Every cubicle has to show its ratings on the front, where the operator stands. The plate lists eight entries: 12 kV, 42 kV for a minute, 75 kV impulse, 630 A, 20 kA for 3 s, 50 kA peak, the lower earthing switch's own 2 kA for 1 s and 5 kA peak, and SF6 at 0.4 bar.

It goes on a flat painted steel panel, 2 mm thick. Taking the middle of the plate as datum, the panel has two 3.2 mm holes for 3 mm blind rivets, 68 to the left and right on the centreline. The panel's flat ends 82 to the left and 28 above. To the right, the next fitting begins at 179; below, the markings of an indicator begin at 100.

It carries no load, but must stay readable for the life of the switchgear, indoors and with condensation. We need 800 a year.

Eight entries and two rivets set the size. The plate is 147 x 42: one under the other, each entry gets 42 / 8 = 5.25 mm of height. The rivet holes at ±68 leave about 130 mm between the heads for text.

It is 1 mm aluminium, laser cut flat and painted. Aluminium does not rust at the cut edges and holes, where condensation would creep under the paint of a steel plate.

A blank plate would show none of the eight entries. They are engraved 0.2 mm deep after painting, with a 0.4 mm cutter, and filled with black enamel, so that wiping and condensation do not take them off. The letters are 3.5 mm high, which leaves 5.25 - 3.5 = 1.75 mm between the lines. The longest line, the lower earthing switch's, takes 95 of the 130 mm. The minute is written as 60 s.

The holes are 3.2 for the 3 mm rivets and lie 5.5 from the ends. A rivet head 5.3 across then keeps about 3 mm of plate outside it. Two rivets are enough, since nothing pulls on the plate and the second one stops it from turning. The corners have a 1 mm radius.

The part in FreeCAD (millimetres):

```python
"""Rating plate."""

import FreeCAD as App
import Part
from FreeCAD import Vector

COATED_HOLE = {3: 3.2, 4: 4.2}
RATING_SIZE = (147, 42)
LABEL_T = 1
LABEL_RIVET_IN = 5.5
LETTER_H, LETTER_PITCH, STROKE, ENGRAVING = 3.5, 3, 0.4, 0.2
ENTRIES = [
    "12 kV",
    "42 kV 60 s",
    "75 kV IMPULSE",
    "630 A",
    "20 kA 3 s",
    "50 kA PEAK",
    "LOWER EARTH  2 kA 1 s  5 kA PEAK",
    "SF6 0.4 bar",
]
# The cutter's paths: each point is a digit for x (0 to 4) and one for y (0 to 8).
LETTERS = {
    " ": "", ".": "2021",
    "0": "0008484000", "1": "202806", "2": "084844040040", "3": "08484000 0444",
    "4": "080444 4840", "5": "480804444000", "6": "480800404404", "7": "084820",
    "A": "0006284640 0444", "E": "48080040 0434", "F": "480800 0434",
    "H": "0008 4048 0444", "I": "2028", "K": "0008 0424 482440", "L": "080040",
    "M": "0008244840", "O": "0008484000", "P": "0008484404",
    "R": "0008484404 2440", "S": "482806422000", "T": "0848 2028",
    "U": "08004048", "V": "082048", "W": "0800244048",
    "a": "044440000242", "b": "0800404404", "k": "0008 0222 442240",
    "r": "000434", "s": "440402424000",
}


def groove(start, end):
    """One straight stroke, drawn with square ends; the cutter leaves them round."""
    along = (end - start) * (STROKE / 2 / (end - start).Length)
    across = Vector(-along.y, along.x, 0)
    a, b = start - along, end + along
    rim = [a - across, b - across, b + across, a + across, a - across]
    return Part.Face(Part.makePolygon(rim)).extrude(Vector(0, 0, 2 * ENGRAVING))


length, width = RATING_SIZE

plate = Part.makeBox(length, width, LABEL_T, Vector(-length / 2, -width / 2, 0))
corners = [e for e in plate.Edges if e.BoundBox.ZLength > LABEL_T / 2]
plate = plate.makeFillet(1, corners)

rivet_x = length / 2 - LABEL_RIVET_IN
holes = [
    Part.makeCylinder(COATED_HOLE[3] / 2, LABEL_T + 2, Vector(x, 0, -1))
    for x in (-rivet_x, rivet_x)
]

# The entries, one under the other and centred; filled with black enamel after painting
unit = (LETTER_H - STROKE) / 8
grooves = []
for row, entry in enumerate(ENTRIES):
    y = width / 2 - (row + 0.5) * width / len(ENTRIES) - 4 * unit
    for column, letter in enumerate(entry):
        x = (column - (len(entry) - 1) / 2) * LETTER_PITCH - 2 * unit
        for path in LETTERS[letter].split():
            points = [
                Vector(x + int(u) * unit, y + int(v) * unit, LABEL_T - ENGRAVING)
                for u, v in zip(path[::2], path[1::2])
            ]
            grooves += [groove(a, b) for a, b in zip(points, points[1:])]

result = plate.cut(holes + grooves)
Part.show(result)
```
